Joint between a drone's leg and its landing skid, 240 a year.

Datum: where the two axes meet, 7.5 mm above the ground. The skid is a level 12 mm tube that runs straight through. The leg is a 16 mm tube with a 1.5 mm wall; it leans 7° along the skid from square, and its end is cut 9 mm up its own axis. It is straight for only 18.5 mm from that end, and then bends. At the front joints a metal band begins 22 mm from the datum.

Both tubes are painted aluminium and may not be drilled here. A hard landing sends 480 N down the leg. The joint may touch the ground, and it sees grass, grit and rain. The same piece should fit legs that lean forward and legs that lean back.

Two bonded tubes at 83° ask for two long, accurate bores in one small body. Printed PA12 gives them without tooling, stands knocks, and doesn't corrode against the aluminium.

- The skid's sleeve is 36 mm long, which stays 4 mm short of the band. Its bore is 12.2 mm and its outside 15 mm, so its underside just meets the ground and wears in place of the skid's paint.
- The leg's socket is 16.2 mm across and 18 mm deep, all of the straight length that can be used.
- The leg stands on a floor 2 to 4 mm thick over the skid. Its end has 68 mm² of metal, so 480 N presses with 7 MPa, which nylon bears.
- The outside flows from a broad oval on the sleeve to a nearly round 20 mm top, which spreads the root along the skid. Fore and aft it still meets the sleeve's top in a sharp corner of about 100 to 110°, as drawn without a fillet; this must be rounded to 2 mm before the piece is printed.

Turned end for end, the piece fits the other lean.

The part in build123d (millimetres):

```python
"""Tee. Its leg socket is along z, and the skid passes at the leg's lean."""

from build123d import *

UP = (Align.CENTER, Align.CENTER, Align.MIN)
GLUE = 0.1  # play in a bonded seat
SKID_Z = 7.5
SKID_D = 12
LEG_LEAN = 7
LEG_D = 16
LEG_START = 9
TEE_L, TEE_D, TEE_H = 36, 20, 27

skid = Rot(-LEG_LEAN, 0, 0) * Plane.XZ.location
with BuildPart() as tee:
    with BuildSketch(Plane(skid)):
        Circle(SKID_Z)
    extrude(amount=TEE_L / 2, both=True)
    for z, across, along in ((0, SKID_Z - 0.5, TEE_L / 2 - 3), (LEG_START, TEE_D / 2, TEE_D / 2 + 2), (TEE_H, TEE_D / 2 - 0.3, TEE_D / 2)):
        with BuildSketch(Plane.XY.offset(z).rotated((0, 0, 90))):
            Ellipse(along, across)
    loft()
    with Locations((0, 0, LEG_START)):
        Cylinder(LEG_D / 2 + GLUE, TEE_H, align=UP, mode=Mode.SUBTRACT)
    with BuildSketch(Plane(skid)):
        Circle(SKID_D / 2 + GLUE)
    extrude(amount=TEE_L, both=True, mode=Mode.SUBTRACT)

result = tee.part
```
